Design the lower half of a see-through gearbox for a walking toy, 20,000 a year. Datum: middle of the front edge, on the split plane; x to the left, y back, in mm.

Room: 40 wide to y = 30, then 20 wide to y = 80, and 15 deep.

On the split plane lie:
- the motor, along y at x = -2.3: can 20.1 across, 15.1 over its flats, which face sideways, from y = 3.4 to 28.4; before it a tail 10 x 2.3, behind it a nose 6.15 x 1.7
- an axle 3.5 x 17.8 across y = 40.5, whose crown gear (back at x = -6.25) tends to lean off the motor's pinion; it also carries a wheel 22 across, from x = 1.3 to 2.8
- output journals, 7 across, through both side walls at y = 54
- two 2.5 pins at (±15, 25), with 4.5 x 1.6 collars.

Plugs with 7 mm square studs, 8 long, reach those pins from below. The upper half has 1.7 pilot holes at (±15, 5) and (±6, 76), and 3.8 spigots, 1.2 long, round the two left ones. The last gear pair pushes on its two axles with 22 N. The motor goes in after the axles, beside the crown.

Splitting at the axles lets everything be laid in from above, so the tray is a plain two-part moulding. Clear ABS shows the gears.

Walls are 1.5 mm. The output journals run in half-round seats cut in them, with 0.15 mm of play, and two notched ribs carry the plain axle. A rib behind the crown stops it from leaning out of mesh. The motor's saddles end 5 mm below its axis, so the can may shift sideways past the crown on its way down.

Plug sockets are 8.5 mm deep, and bosses above them carry the pins' collars. Tapping screws, 2.2 x 9.5 mm, enter from below in wells 12 mm deep. Through the remaining 3 mm, the 7.7 mm of full thread above the head leaves 4.7 mm in the upper half, about 2.1 diameters; the point goes 1.8 mm further.

The tail spigot has a round seat with 0.04 mm of play, which lines up the bearings. The front one has a slot pointing at it, so scatter in their distance can't jam the halves. The rear wall has a 7 mm notch.

The model, in build123d:

```python
"""Gearbox tray, open side up: its outer face is on z = 0, the split plane at z = 15, and the brief's y = 0 at y = 40.
The upper half is called the frame."""

import math
from functools import cache
from build123d import *

CELL = 10  # one socket to a cell
BLOCK = 2 * CELL
BEAM_CELLS = 10
UNDER = 0.1  # bodies stay under the pitch, so that stacks don't bind
WALL = 1.5
EDGE = 0.3
RIB_PITCH = 3  # two round ribs on each wall between sockets
LOW_RIB = 0.5  # their height in this gearbox, where a plug pulls out at 20 to 30 N
SOCKET = CELL - 2 * WALL
SOCKET_DEPTH = CELL - WALL
TIGHT = 0.02  # interference of studs: blocks and plugs pull apart by hand
STUD = SOCKET + TIGHT
STUD_LENGTH = 8
STUD_HOLLOW = 4.5
STUD_CORNER = 0.6
LEAD_IN = 0.4
DRAFT = 0.5  # studs and sockets share it, and so grip along their whole length
PIN_DRAFT = 0.7  # of bosses and their holes
PLAY = 0.2  # running fits, on the diameter
GAP = 0.1  # end play between neighbours
SHUT_OFF = 3  # draft of edges along which the mould's halves shut on each other
CORNER, ROOT = WALL / 2, 0.4  # radii inside the housings: between walls, and at the roots of ribs
SLOPE, SHUT_SLOPE = (math.tan(math.radians(angle)) for angle in (DRAFT, SHUT_OFF))
HOLLOW_ROOT, HOLLOW_CORNER = STUD_HOLLOW - 2 * STUD_LENGTH * SLOPE, CORNER - STUD_LENGTH * SLOPE
Q = CELL / 2  # from a block's middle to a socket's
TORSO_HALF = BLOCK
TORSO_LENGTH = BLOCK + BEAM_CELLS * CELL
AXLE_Y = 94
NECK_Y = 100
MODULE, PINION_TEETH, WHEEL_TEETH = 0.6, 10, 35
CENTRES = MODULE * (PINION_TEETH + WHEEL_TEETH) / 2
PLAIN_D, PLAIN_LENGTH = 3.5, 17.8
JOURNAL_PLAY = 0.15
WHEEL_FACE = 1.5
PINION_FACE = 4.5
CROWN_DISC, CROWN_TOOTH = 1.2, 1.15
CROWN_TIP_OFF = 1.6  # from the motor's axis
MOTOR_X = -2.3
TRAIN_HALF = 7.3  # the gears fill this much to each side
CROWN_BACK = MOTOR_X - CROWN_TIP_OFF - CROWN_TOOTH - CROWN_DISC
FLAT_LENGTH = WHEEL_FACE + PINION_FACE
FLAT_2_X = TRAIN_HALF - FLAT_LENGTH
MOTOR_D, MOTOR_FLATS, MOTOR_LENGTH = 20.1, 15.1, 25
MOTOR_NOSE_D, MOTOR_NOSE, MOTOR_TAIL_D, MOTOR_TAIL = 6.15, 1.7, 10, 2.3
CASE_LENGTH, CASE_HALF_HIGH = 80, 15
MOTOR_BAY = 30  # the wide part, in front
CASE_FRONT = TORSO_LENGTH - CASE_LENGTH
CASE_STEP = CASE_FRONT + MOTOR_BAY
TAIL_SEAT_Y = CASE_FRONT + 1  # the motor's tail reaches into the front wall
MOTOR_Y = TAIL_SEAT_Y + GAP + MOTOR_TAIL + MOTOR_LENGTH  # its front face
BULKHEAD_Y = MOTOR_Y + GAP
SADDLE_Y, SADDLE_DROP, RIB = 58, 5, 1.2  # low saddles let the motor come in beside the crown
STEADY_R = 9.3  # a rib behind the crown, under the motor pinion, keeps it in mesh
PAD_WIDE = 7  # seat of the plain axle
CORNER_X = TORSO_HALF - Q
SCREW_SEAT, PILOT_START = 12, 8  # depth of the wells in tray and frame: 2.1 d of full thread engages
SCREW_WELL_D, SCREW_BOSS_D, SCREW_CLEAR, SCREW_PILOT = 4.8, 5.8, 2.6, 1.7
PIN_BOSS_D, TAIL_SCREW_IN = 4.8, 4
SPIGOT_D, SPIGOT, SPIGOT_PLAY, SPIGOT_SLOT = 3.8, 1.2, 0.04, 0.4  # on two screw bosses; the slot takes up the scatter of their distance
TAIL_WINDOW = (7, 6)
SCREWS = [(s * CORNER_X, CASE_FRONT + Q) for s in (1, -1)] + [(s * (CELL - TAIL_SCREW_IN), TORSO_LENGTH - TAIL_SCREW_IN) for s in (1, -1)]
SPIGOTS = SCREWS[::2]  # the left pair: front, tail
CASE_STUDS = [(CORNER_X, CASE_FRONT + Q), (-CORNER_X, CASE_FRONT + 3 * Q), (-Q, NECK_Y + Q)]
CASE_PLUG_Y = CASE_STEP - Q
HUB_JOURNAL_D = 7
TERMINAL_D = 2.5
COLLAR = 1.6
UP = (Align.CENTER, Align.CENTER, Align.MIN)
DOWN = (Align.CENTER, Align.CENTER, Align.MAX)
X, Y, Z = Vector(1, 0, 0), Vector(0, 1, 0), Vector(0, 0, 1)


def frame(origin, x_dir=X, z_dir=Z):
    return Location(Plane(origin=origin, x_dir=x_dir, z_dir=z_dir))


def inside_corners(edges, low, high):
    """Those of the edges that lie in inside corners, with their middles between two heights."""
    return sorted((e for e in edges if low < e.center().Z < high and e.is_interior), key=lambda e: [round(v, 2) for v in e.center()])


def housing_room(x, front, rear, wide, z, high, radius=CORNER):
    """A drafted room with its mouth at z, rounded where its walls meet each other and its floor. high is negative if it opens upward."""
    with BuildPart() as room:
        with BuildSketch():
            Rectangle(wide, rear - front)
        extrude(amount=abs(high), taper=DRAFT)
        if radius:
            fillet([e for e in room.edges() if e.center().Z > GAP], radius)
    return frame((x, (front + rear) / 2, z), z_dir=Z if high > 0 else -Z) * room.part


@cache
def stud(rounded=False):
    """The hollow square stud, standing on z = 0. rounded: its hollow has round corners, where it stays in a socket"""
    with BuildPart() as part:
        with BuildSketch():
            RectangleRounded(STUD, STUD, STUD_CORNER)
        extrude(amount=STUD_LENGTH, taper=DRAFT)
        chamfer(part.faces().sort_by(Axis.Z)[-1].edges(), LEAD_IN)
        with BuildSketch(Plane.XY.offset(STUD_LENGTH)):
            if rounded:
                RectangleRounded(STUD_HOLLOW, STUD_HOLLOW, CORNER)
            else:
                Rectangle(STUD_HOLLOW, STUD_HOLLOW)
        extrude(amount=-STUD_LENGTH, taper=DRAFT, mode=Mode.SUBTRACT)
    return part.part


@cache
def socket_room(shared, depth, rib=WALL / 2, corner=0):
    """The room in one socket, its mouth on z = 0. shared: which of its walls (-x, +x, -y, +y) it has in common with a neighbour.
    Those are thinner on this side, and carry two ribs that bring the socket to size. corner: the radius of its inside corners."""
    left, right, low, high = (SOCKET / 2 + rib * thin for thin in shared)
    axis = (SOCKET + WALL) / 2
    ribs = [(x, s * RIB_PITCH / 2) for x, thin in ((-axis, shared[0]), (axis, shared[1])) if thin for s in (1, -1)]
    ribs += [(s * RIB_PITCH / 2, y) for y, thin in ((-axis, shared[2]), (axis, shared[3])) if thin for s in (1, -1)]
    with BuildPart() as room:
        with BuildSketch():
            with Locations((-left, -low)):
                Rectangle(left + right, low + high, align=Align.MIN)
        extrude(amount=-depth, taper=DRAFT)
        if corner:
            fillet([e for e in room.edges() if e.center().Z < -GAP], corner)
        with Locations(ribs):
            Cone(WALL / 2 + depth * SLOPE, WALL / 2, depth, align=DOWN, mode=Mode.SUBTRACT)
    return room.part


def case_outline(inset):
    wide, narrow = TORSO_HALF - inset, CELL - inset
    right = [(wide, CASE_FRONT + inset), (wide, CASE_STEP - inset), (narrow, CASE_STEP - inset), (narrow, TORSO_LENGTH - inset)]
    with BuildSketch() as outline:
        Polygon(*right, *((-x, y) for x, y in reversed(right)), align=None)
    return outline.sketch


def motor_section(play):
    with BuildSketch() as section:
        Circle((MOTOR_D + play) / 2)
        Rectangle(MOTOR_FLATS + play, 2 * MOTOR_D, mode=Mode.INTERSECT)
    return section.sketch


def case_rib(x, y, wide, deep, high):
    """A drafted rib on the floor of a case half, with a lead-in round its top."""
    spread = 2 * (high - WALL) * SLOPE
    with BuildPart() as rib:
        with BuildSketch(Plane.XY.offset(WALL)):
            with Locations((x, y)):
                Rectangle(wide + spread, deep + spread)
        extrude(amount=high - WALL, taper=DRAFT)
        chamfer(rib.faces().sort_by(Axis.Z)[-1].edges(), EDGE)
    return rib.part


def case_socket(x, y, depth):
    """The room in a corner socket of the motor bay, ribbed on its two inner walls."""
    front = y < CASE_FRONT + MOTOR_BAY / 2
    return Pos(x, y) * Rot(180, 0, 0) * socket_room((x > 0, x < 0, front, not front), depth, LOW_RIB, ROOT)


def tail_window():
    """The notch in the tray's rear wall."""
    with BuildPart() as notch:
        with BuildSketch(Plane.XY.offset(CASE_HALF_HIGH)):
            with Locations((0, TORSO_LENGTH)):
                Rectangle(TAIL_WINDOW[0], 2 * (WALL + LEAD_IN))
        extrude(amount=-TAIL_WINDOW[1], taper=SHUT_OFF)
    return notch.part


upper = False

hand, rim = -1 if upper else 1, Plane.XY.offset(CASE_HALF_HIGH)
floor, inside = Plane.XY.offset(WALL), TORSO_HALF - WALL / 2
well, front_well = (PILOT_START, HOLLOW_ROOT) if upper else (SCREW_SEAT, SOCKET)
plugs, pin_seat = [(s * CORNER_X, CASE_PLUG_Y) for s in (1, -1)], CASE_HALF_HIGH - (COLLAR + GAP) / 2
plain_y, steady = AXLE_Y - CENTRES, CELL - WALL / 2 + CROWN_BACK - GAP
with BuildPart() as part:
    with BuildSketch(rim):
        add(case_outline(UNDER / 2))
    extrude(amount=-CASE_HALF_HIGH, taper=DRAFT)
    for front, rear, half in ((CASE_FRONT + WALL, BULKHEAD_Y, TORSO_HALF), (BULKHEAD_Y + RIB, TORSO_LENGTH - WALL, CELL)):  # motor bay, gear bay
        add(housing_room(0, front, rear, 2 * (half - WALL), CASE_HALF_HIGH, WALL - CASE_HALF_HIGH, 0), mode=Mode.SUBTRACT)
    # columns in the corners, round the sockets and screw wells
    for places, side, high in ((plugs, CELL, CELL), (SCREWS[:2], front_well + 2 * WALL, well + WALL), (SCREWS[2:], 2 * TAIL_SCREW_IN, well + WALL)):
        with BuildSketch(floor):
            with Locations(places):
                Rectangle(side, side)
            add(case_outline(WALL / 2), mode=Mode.INTERSECT)
        extrude(amount=high - WALL, taper=DRAFT)
    fillet([e for e in inside_corners(part.edges(), 0, CASE_HALF_HIGH) if e.bounding_box().min.Z > GAP], CORNER)
    for places, diameter, start, end in ((plugs, PIN_BOSS_D, CELL, pin_seat), (SCREWS[:2], SCREW_BOSS_D, well + WALL, CASE_HALF_HIGH)):
        with BuildSketch(Plane.XY.offset(start)):
            with Locations(places):
                Circle(diameter / 2)
        extrude(amount=end - start, taper=PIN_DRAFT)
    with BuildSketch(Plane.XY.offset(well + WALL)):  # at the tail the bosses merge with the corners
        with Locations(SCREWS[2:]):
            Rectangle(SCREW_BOSS_D, SCREW_BOSS_D)
    extrude(amount=CASE_HALF_HIGH - well - WALL, taper=DRAFT)
    # two saddles for the motor, and a rib to each side of its tail
    ribs = [(0, y, wide, WALL, CASE_HALF_HIGH - SADDLE_DROP) for y, wide in ((SADDLE_Y, 2 * inside), (CASE_PLUG_Y, BLOCK + RIB))]
    ribs += [(hand * MOTOR_X + s * (MOTOR_TAIL_D + RIB + EDGE) / 2, TAIL_SEAT_Y + 1, RIB, 2, CASE_HALF_HIGH) for s in (1, -1)]
    # pads for the plain axle
    ribs += [(s * (TRAIN_HALF + GAP / 2 + WALL / 2), plain_y, WALL, PAD_WIDE, CASE_HALF_HIGH) for s in (1, -1)]
    for *plan, high in ribs:
        add(case_rib(*plan, high))
        fillet(inside_corners(part.edges(Select.LAST), 0, high - LEAD_IN), ROOT)
    add(case_rib(hand * (CROWN_BACK - GAP - steady / 2), plain_y - STEADY_R, steady, RIB, CASE_HALF_HIGH))  # steadies the crown
    with BuildSketch(Plane.XY.offset(CASE_HALF_HIGH - Q)):  # the second flat gear reaches into the bulkhead
        with Locations((hand * (FLAT_2_X + WHEEL_FACE / 2 - LEAD_IN), CASE_STEP)):
            Rectangle(WHEEL_FACE + 4 * LEAD_IN, Q)
    extrude(amount=Q, taper=-DRAFT, mode=Mode.SUBTRACT)
    for y, wide, deep in ((TAIL_SEAT_Y + WALL / 2, MOTOR_TAIL_D, MOTOR_TAIL_D / 2), (BULKHEAD_Y - WALL / 2, MOTOR_FLATS, MOTOR_D / 2)):  # room for its two ends
        with BuildSketch(rim):
            with Locations((hand * MOTOR_X, y)):
                Rectangle(wide + PLAY, WALL)
        extrude(amount=-deep - PLAY, taper=DRAFT, mode=Mode.SUBTRACT)
    with Locations((hand * MOTOR_X, BULKHEAD_Y, CASE_HALF_HIGH)):  # a lead-in on the bulkhead
        Box(MOTOR_FLATS + 2 * LEAD_IN, LEAD_IN, LEAD_IN, rotation=(45, 0, 0), mode=Mode.SUBTRACT)
    motor_axis = Plane(origin=(hand * MOTOR_X, MOTOR_Y, CASE_HALF_HIGH), x_dir=X, z_dir=Y)
    with BuildSketch(motor_axis):
        Circle((MOTOR_NOSE_D + GAP) / 2)
    extrude(amount=MOTOR_NOSE, both=True, mode=Mode.SUBTRACT)
    with BuildSketch(*(motor_axis.offset(y - MOTOR_Y) for y in (SADDLE_Y, CASE_PLUG_Y))):
        add(motor_section(GAP))
    extrude(amount=WALL, both=True, mode=Mode.SUBTRACT)
    for y, diameter, length in ((AXLE_Y, HUB_JOURNAL_D + JOURNAL_PLAY, 2 * BLOCK), (plain_y, PLAIN_D + GAP / 2, PLAIN_LENGTH + PLAY)):
        with Locations((0, y, CASE_HALF_HIGH)):
            Cylinder(diameter / 2, length, rotation=(0, 90, 0), mode=Mode.SUBTRACT)
    # the frame's two spigots line up the split bearings: one in a round seat beside the axles, one in a slot that points at it
    if upper:
        with Locations([(hand * x, y, CASE_HALF_HIGH) for x, y in SPIGOTS]):
            Cylinder(SPIGOT_D / 2, SPIGOT - EDGE, align=UP)
            with Locations((0, 0, SPIGOT - EDGE)):
                Cone(SPIGOT_D / 2, SPIGOT_D / 2 - EDGE, EDGE, align=UP)
    else:
        front, tail = map(Vector, SPIGOTS)
        with BuildSketch(rim):
            with Locations(tail):
                Circle((SPIGOT_D + SPIGOT_PLAY) / 2)
            with Locations(front):
                SlotCenterToCenter(SPIGOT_SLOT, SPIGOT_D + GAP, rotation=X.get_angle(tail - front))
        extrude(amount=-SPIGOT - GAP, mode=Mode.SUBTRACT)
    # sockets, wells and holes, from outside
    add([case_socket(x, y, SOCKET_DEPTH) for x, y in plugs], mode=Mode.SUBTRACT)
    with BuildSketch():
        with Locations(SCREWS[2:]):
            Circle(SCREW_WELL_D / 2)
    extrude(amount=well, taper=DRAFT, mode=Mode.SUBTRACT)
    if upper:  # the front wells carry on a stud's hollow
        with BuildSketch(Plane.XY.rotated((0, 180, 0))):
            with Locations(SCREWS[:2]):
                RectangleRounded(front_well, front_well, HOLLOW_CORNER)
        extrude(amount=-well, taper=DRAFT, mode=Mode.SUBTRACT)
    for places, diameter, start in ((plugs, TERMINAL_D + GAP, SOCKET_DEPTH), (SCREWS, SCREW_PILOT if upper else SCREW_CLEAR, well)):
        with BuildSketch(Plane.XY.offset(start)):
            with Locations(places):
                Circle(diameter / 2)
        extrude(amount=CASE_HALF_HIGH + SPIGOT - start, taper=-PIN_DRAFT, mode=Mode.SUBTRACT)
    with Locations([(x, y, pin_seat) for x, y in plugs]):
        Cone(TERMINAL_D / 2, TERMINAL_D / 2 + LEAD_IN, LEAD_IN, align=DOWN, mode=Mode.SUBTRACT)
    if upper:
        with Locations([frame((-x, y, 0), z_dir=-Z) for x, y in CASE_STUDS]):
            add(stud(True))
    else:
        add([case_socket(x, y, well) for x, y in SCREWS[:2]], mode=Mode.SUBTRACT)
        add(tail_window(), mode=Mode.SUBTRACT)

result = part.part
```
